A gear is keyed on a motor shaft and has to be held there by one M6 screw in the shaft's end. Design what goes between screw and gear. Yearly need: 300.

Distances are from the gear's end face:

- The gear's bore is 19 mm, chamfered to 20 mm at the face. Its keyway is 6 mm wide, reaches 12.3 mm from the axis and is open at this end; the key must not creep out.
- The shaft stops 0.5 mm below the face.
- Under the screw's 6 mm high head lies a lock washer pair, 10.8 mm across and 1.8 mm thick.
- A fixed cover lies 12 mm away. On one side, from 11.5 mm off the axis outward, a fixed floor lies only 4 mm away.
- The screw clamps with 3 kN. Spur teeth add no thrust.
- It spins at 3000 rpm in grease.

The washer has to bridge a 20 mm hole, so it bends, and the nearby floor limits how thick it can be. With 3 mm it clears the floor by 1 mm, and the screw head clears the cover by 12 − 3 − 1.8 − 6 = 1.2 mm.

Bending as a ring, it sees (3000 / 2π) × 6.9 / (9.2 × 3² / 6) ≈ 240 MPa on average across a diameter, which C45 carries; the edge of the hole sees about twice that and may yield a little. At 2 mm the average would be about 540 MPa and the washer would dish. The same sum says the screw must not be tightened to its own full strength.

The diameter is 25 mm. That gives a bearing ring 2.5 mm wide outside the chamfer and covers the keyway's floor at 12.3 mm, so the key is shut in.

The hole is 6.6 mm for the M6 screw. A flat disc with one hole is cut by laser from 3 mm sheet and needs no turning.

CAD program (OpenSCAD, mm):

```openscad
// End washer.

$fn = 96;

CLEARANCE_M6 = 6.6;
END_WASHER = [25, 3];  // diameter, thickness

module end_washer_outline() {
    difference() {
        circle(d = END_WASHER[0]);
        circle(d = CLEARANCE_M6);
    }
}

linear_extrude(height = END_WASHER[1])
    end_washer_outline();
```
